A flyer arm turns at 2500 rpm with a wire pulley at one tip, and the other tip needs a counterweight of about 1630 g mm, its screw not counted. It sits on the flat face of the 8 mm thick arm, 95 mm from the flyer's axis, over a slot 6.6 mm wide that lets it be shifted 3.7 mm in and out; the arm is 24 mm wide there and ends 7.6 mm beyond the screw at the slot's outer end. The weight must stay within the 115 mm radius that the pulley sweeps, it must not work loose, and 80 are needed a year.

At 95 mm radius, 1630 g mm calls for 17 g. In steel that is a plain cylinder 12 mm across and 22.5 mm long, less its threaded hole.

The diameter comes from the arm. With a 6 mm radius the weight still stands wholly on the metal when it is pushed to the slot's outer end. The rest of the mass goes into length, square to the arm, where there is room. Its outermost edge then turns at about 106 mm, inside the pulley's circle.

At speed it pulls outward with 0.017 × 0.095 × 262² = 111 N, along the slot. Only friction resists, so the screw must clamp with at least 111/0.15 = 740 N, which M6 gives many times over. Medium-strength threadlocker keeps the screw from turning back as the flyer shakes. The thread is blind and 11 mm deep; a 16 mm screw through the arm uses 8 mm of it and never bottoms.

It is turned from free-cutting bar and zinc-plated, with the thread masked.

CAD program (build123d, mm):

```python
"""Tip weight."""

from build123d import *

TIP_WEIGHT = (12, 22.5)
PITCHES = {3: 0.5, 4: 0.7, 5: 0.8, 6: 1, 8: 1.25, 10: 1.5, 12: 1.75, 20: 2.5}
ADD, CUT = Mode.ADD, Mode.SUBTRACT
X, Y, Z = Vector(1, 0, 0), Vector(0, 1, 0), Vector(0, 0, 1)
ORIGIN = [(0, 0, 0)]


def aim(at, way, across=None):
    """A place whose z points along way."""
    return Plane(origin=at, z_dir=way, x_dir=across or (Y if abs(Vector(way).X) > 0.9 else X - Vector(way) * Vector(way).X)).location


def boss(d, length, places=ORIGIN, way=Z, mode=ADD):
    with Locations(*[aim(p, way) for p in places]):
        Cylinder(d / 2, length, align=(Align.CENTER, Align.CENTER, Align.MIN), mode=mode)


def drill(d, depth, places=ORIGIN, way=Z):
    boss(d, depth, places, way, CUT)


def tap(d, depth, places=ORIGIN, way=Z):
    """A blind thread; its core hole goes two pitches further."""
    drill(d, depth, places, way)
    drill(round(d - PITCHES[d], 1), depth + 2 * PITCHES[d], places, way)


def outline(corners):
    """A sketch through corners (u, v) or (u, v, radius)."""
    points = [c[:2] for c in corners]
    turn = sum(a[0] * b[1] - b[0] * a[1] for a, b in zip(points, points[1:] + points[:1]))
    with BuildSketch(mode=Mode.PRIVATE) as shape:
        Polygon(*(points if turn > 0 else points[::-1]), align=None)
        for u, v, radius in (c for c in corners if len(c) > 2):
            fillet(shape.vertices().sort_by_distance((u, v, 0))[0], radius)
    return shape.sketch


def turned(corners, mode=ADD):
    """A section through corners (diameter, z), revolved about z."""
    revolve(Plane.XZ * outline([(c[0] / 2, *c[1:]) for c in corners]), Axis.Z, mode=mode)


def shaft(steps, start=0, edge=0.5):
    """Diameters along z, each (diameter, where it ends), chamfered at both ends."""
    corners, z = [(0, start), (steps[0][0] - 2 * edge, start)], start + edge
    for d, end in steps:
        corners, z = corners + [(d, z), (d, end)], end
    turned(corners[:-1] + [(d, z - edge), (d - 2 * edge, z), (0, z)])


with BuildPart() as weight:
    shaft([TIP_WEIGHT])
    tap(6, 11)

result = weight.part
```
